- The front half of a tilting camera housing on a toy aircraft. It positions the camera module and frames its lens.
- Datum: the tilt axis, at mid-width. The rear half meets this one on the plane through the axis.
- Module: 9 x 9 mm, its front face 8.8 mm ahead of the axis; lens barrel 8 mm in diameter, reaching 12.5 mm ahead.
- Rear half: brings two 1.3 mm pegs at 7 mm each side of the centre, on axis height, reaching 7.5 mm ahead from shoulders 5 mm ahead; a rib holds the module forward; 4 mm axles leave through both sides on the axis, each with an upright key 2.2 mm wide and 4.85 mm high.
- Side supports stand 10.1 mm each side of the centre.
- The housing turns 90° down, with the ground 19.5 mm below the axis.
- Hand loads and bumps on landing.
- The two halves are never opened again.
- Yearly need: 100,000.

Since the halves stay closed, they can be cemented, and that points to ABS, which bonds well with solvent. It is moulded with a 1.1 mm wall and 1° of draft, opening toward the joint.

The body is 19.4 mm wide, which leaves 0.4 mm to each support, and 15.6 mm high. Its face lies 13 mm ahead of the axis. The farthest corner then swings on about 14.8 mm, 4.7 mm clear of the ground.

The lens passes a bore of about 8.1 mm. The ring round that bore runs back to 8.8 mm, where the module seats, so one feature sets both centre and depth. Two ribs flank the module with 0.1 mm a side. They are 7 mm high, centred on axis height, and 0.7 mm thick. Ribs only 1.2 mm high wouldn't square it: it could still turn about 5° round the lens, which tilts the picture. These leave about 1.3°. The face is sunk 1 mm inside a rim, and the lens sits 0.5 mm behind that rim, out of reach of a flat floor.

Two sockets of 1.4 mm take the pegs. Half-round notches and slots in the joint edge clear the axles and keys.

The model, in CadQuery:

```python
"""Camera front."""

from math import radians, sqrt, tan
import cadquery as cq

HEAD_WALL = 1.1
DRAFT = 0.6  # degrees
HEAD_W = 19.4
HEAD_H = 15.6
HEAD_CORNER = 3.2
HEAD_FRONT = 13
HEAD_DRAFT = tan(radians(1))
BEZEL, LENS_D, LENS_RING = (13.6, 10.8, 1), 8, 10.4
MODULE, MODULE_AT = (9, 3), 8.8
STUB_D = 4
STOP_KEY, HEAD_PEG_X, HEAD_PEG_D = (2.2, 4.9), 7, 1.4


def along_y(at):
    """Sketch x, z; heights run toward -y."""
    return cq.Workplane("XZ").workplane(offset=at)


def head_section(at, by):
    """The head's rounded octagon at a height, drawn in by so much."""
    w, h = HEAD_W / 2 - by, HEAD_H / 2 - by
    c = HEAD_CORNER - (2 - sqrt(2)) * by
    half = [(w - c, -h), (w, c - h), (w, h - c), (w - c, h)]
    points = half + [(-x, -y) for x, y in half]
    section = cq.Sketch().polygon(points + points[:1]).vertices().fillet(max(2.2 - by, 0.6))
    return section.reset().moved(cq.Location((0, 0, at)))


def make_camera_front():
    slope, face = HEAD_DRAFT, HEAD_FRONT - BEZEL[2]
    root = face - 0.5

    front = (
        cq.Workplane("XZ")
        .placeSketch(
            head_section(0, 0),
            head_section(HEAD_FRONT - 0.5, slope * HEAD_FRONT),
            head_section(HEAD_FRONT, slope * HEAD_FRONT + 0.5),
        )
        .loft(ruled=True)
    )
    cavity = (
        cq.Workplane("XZ")
        .placeSketch(
            head_section(0, HEAD_WALL),
            head_section(face - HEAD_WALL, HEAD_WALL + slope * face),
        )
        .loft(ruled=True)
    )
    bezel = along_y(face).rect(BEZEL[0], BEZEL[1]).extrude(BEZEL[2]).edges("|Y").fillet(2.4)
    front = front.cut(cavity).cut(bezel)

    # lens ring and its drafted bore
    lens_depth = HEAD_FRONT - MODULE_AT
    ring = along_y(MODULE_AT).circle(LENS_RING / 2).extrude(lens_depth - 0.3)
    bore = (
        along_y(MODULE_AT)
        .circle((LENS_D + 0.1) / 2 + tan(radians(DRAFT)) * lens_depth)
        .extrude(lens_depth, taper=DRAFT)
    )
    front = front.union(ring).cut(bore)

    # peg bosses, widest at the front wall
    high = root - 5
    pegs = (
        cq.Workplane("ZX", origin=(0, -root, 0))
        .pushPoints([(0, HEAD_PEG_X), (0, -HEAD_PEG_X)])
        .circle((HEAD_PEG_D + 2.2) / 2 + tan(radians(DRAFT)) * high)
        .extrude(high, taper=DRAFT)
    )
    front = front.union(pegs)

    # ribs that square the module
    high = root - (MODULE_AT - 2)
    spread = 2 * tan(radians(DRAFT)) * high
    rib_x = MODULE[0] / 2 + 0.45
    ribs = (
        cq.Workplane("ZX", origin=(0, -root, 0))
        .pushPoints([(0, rib_x), (0, -rib_x)])
        .rect(7 + spread, 0.7 + spread)
        .extrude(high, taper=DRAFT)
    )
    front = front.union(ribs)

    peg_holes = (
        along_y(5)
        .pushPoints([(HEAD_PEG_X, 0), (-HEAD_PEG_X, 0)])
        .circle(HEAD_PEG_D / 2)
        .extrude(3)
    )
    front = front.cut(peg_holes)

    # stub notches and stop key slots through both side walls
    stubs = cq.Workplane("YZ").circle((STUB_D + 0.1) / 2).extrude(HEAD_W, both=True)
    key_w = STOP_KEY[0] / 2 + 0.05
    keys = (
        cq.Workplane("XY")
        .box(2 * HEAD_W, key_w, STOP_KEY[1] + 0.05, centered=(True, False, False))
        .translate((0, -key_w, 0))
    )
    return front.cut(stubs).cut(keys)


result = make_camera_front()
```
